The lever joins a motor shaft inside a toy to a plug-on drawing arm outside. Two per toy, 200,000 a year.

Datum: the vertical shaft axis, z = 0 at the lever's mid-height, x outward.
- Shaft: 5 mm with flats 3 mm apart, from z = -5 to its end at z = 1.
- Upper bearing: a 4.2 mm hole on the axis, z = 2.8 to 6.
- Round the axis, below z = -2.8, sits a spring of 11.8 mm bore. Its 0.6 mm leg, at z = -3.2, must push the lever rearward at x = 12. A fixed collar ends at z = -6.
- Outer end: a plug with a round seat, 13.14 mm across and 3 mm deep, from x = 44.5, with a 1.6 mm key projecting 0.8 mm inward at the top. The plug is cemented on, and the lever's end shuts in its magnet, which a child could swallow.
- A ledge at z = -2.8 ends 18 to 30 mm out, depending on the swing.

A child may press 10 N down at x = 58. The arm must not droop or sit askew.

The lever is a bar with a bearing at one end and a plug at the other, and the 10 N press sizes it. It is injection moulded in ABS and parted at mid-height, with the bar 9 mm wide, 5 mm thick and round at its flanks.

Two grooves underneath, 1.5 mm deep, thin the wall above them to 3.5 mm. They fade out between 30 and 20 mm from the axis, because the ledge makes the bending greatest there. The bar stays 5 mm solid from there inward, which is thick for ABS: it cools slowly and may sink. The grooved section at 30 mm sees 10 × 28 / 17.6 = 16 MPa.

An 11 mm hub presses on the shaft's flats. Its hole is 0.08 mm under size at the blind end and drafts out to 3.05 mm at the mouth, so it grips the last 3.6 mm of the shaft. A 4 mm journal on top runs in the upper bearing, so the shaft isn't left to carry the arm alone. A peg under the bar takes the spring's leg. The end disc is 13.1 mm across, with a notch on top 0.04 mm narrower than the key, which wedges in and sets the plug upright. The disc is 0.04 mm loose in its seat, so cement must hold the plug on and the magnet in; a pull test on the first mouldings has to prove that joint.

The part in CadQuery (millimetres):

```python
"""Lever."""

import math
import cadquery as cq

DRAFT = 0.6
THIN = 1.6
RIB = 1.2
LEAD_IN = 0.4
ARM_Z = 60
LEVER_W, LEVER_T = 9, 5
LEVER_GROOVE, RUN_OUT = 1.5, (20, 30)  # shallow, or the arms twist and the pen droops
CUP_X = 44.5
LEVER_DISC_D = 13.1
DISC_T = 3
KEY_W = 1.6
SHAFT_D = 5
SHAFT_L = 10
FLATS = 3
FLATS_L = 6
TIGHT = 0.04
MOTOR_Z = 51
LID_Z = 64.4
HUB_D, HUB_Z, PIVOT_D = 11, 54.4, 4
PEG_D = 2.4
PEG_X = 12


def tan(a):
    return math.tan(math.radians(a))


def turned(points):
    """A solid of revolution about z through (radius, z) points."""
    return cq.Workplane("XZ").polyline(points).close().revolve(360, (0, 0), (0, 1))


def post(d, z0, z1, draft=DRAFT, tip=0):
    """A round post, d across at z0, that narrows toward z1; tip chamfers that end."""
    r, back = d / 2 - abs(z1 - z0) * tan(draft), math.copysign(tip, z0 - z1)
    return turned([(0, z0), (d / 2, z0), *([(r + tip * tan(draft), z1 + back)] if tip else []), (r - tip, z1), (0, z1)])


def bore(d, mouth, end, lead=LEAD_IN, draft=0):
    """A hole, d across at its end, with a lead-in at its mouth."""
    r = d / 2 + abs(end - mouth) * tan(draft)
    return turned([(0, mouth), (r + lead, mouth), (r, mouth + math.copysign(lead, end - mouth)), (d / 2, end), (0, end)])


def flatted(z0, z1, less=0.0, draft=0):
    """The flatted end of a 24BYJ48 shaft."""
    a = (FLATS - less) / 2
    b = a - abs(z1 - z0) * tan(draft)
    flats = cq.Workplane("YZ").polyline([(-a, z0), (a, z0), (b, z1), (-b, z1)]).close().extrude(4, both=True)
    return post(SHAFT_D - less, z0, z1, draft).intersect(flats)


def end_disc(d, x):
    """The disc that fills the plug's round seat; the plug's tapered key wedges into a notch on top, so that the plug cannot be set askew."""
    notch = cq.Workplane("YZ", origin=(x, 0, d / 2)).rect(KEY_W - TIGHT, 1.8).extrude(DISC_T)
    e = d * tan(DRAFT)
    drafted = (
        cq.Workplane("XZ")
        .polyline([(x, 0), (x + e, d), (x + DISC_T - e, d), (x + DISC_T, 0), (x + DISC_T - e, -d), (x + e, -d)])
        .close()
        .extrude(d, both=True)
    )
    return cq.Workplane("YZ", origin=(x, 0, 0)).circle(d / 2).extrude(DISC_T).cut(notch).intersect(drafted)


hub, shaft_end = HUB_Z - ARM_Z, MOTOR_Z + SHAFT_L - ARM_Z
bar = cq.Workplane("YZ").slot2D(LEVER_W, LEVER_T).extrude(CUP_X + 1)

# two grooves with a rib between them beneath
groove = (LEVER_W - RIB) / 2 - 1.9
inner, outer = RIB / 2, RIB / 2 + groove
bottom, top = -LEVER_T / 2, LEVER_GROOVE - LEVER_T / 2
slope = LEVER_GROOVE / tan(88)
grooves = (
    cq.Workplane("YZ")
    .polyline([(inner, bottom), (outer, bottom), (outer - slope, top), (inner + slope, top)])
    .close()
    .extrude(CUP_X + 1)
    .mirror("XZ", union=True)
)
# the grooves fade out toward the axis, as a knock bends the lever most over the end of the ledge
ramp = (
    cq.Workplane("XZ")
    .polyline([(RUN_OUT[0], bottom), (RUN_OUT[1], top), (CUP_X + 1, top), (CUP_X + 1, bottom)])
    .close()
    .extrude(LEVER_W, both=True)
)
lever = bar.cut(grooves.intersect(ramp)).union(end_disc(LEVER_DISC_D, CUP_X))

# hub on the motor's shaft, journal in the upper bearing, and the spring's peg
lever = (
    lever.union(post(HUB_D, 0, hub))
    .union(post(HUB_D, 0, LEVER_T / 2))
    .union(post(PIVOT_D, LEVER_T / 2, LID_Z + THIN - ARM_Z, 0, LEAD_IN))
    .cut(bore(SHAFT_D + 0.1, hub, shaft_end - FLATS_L, draft=DRAFT))
    .cut(flatted(shaft_end + 0.2, shaft_end - FLATS_L, 2 * TIGHT, -DRAFT))
    .union(post(PEG_D + 0.04, 0.3 - LEVER_T / 2, hub + 0.4, tip=0.3).translate((PEG_X, 0, 0)))
)

result = lever
```
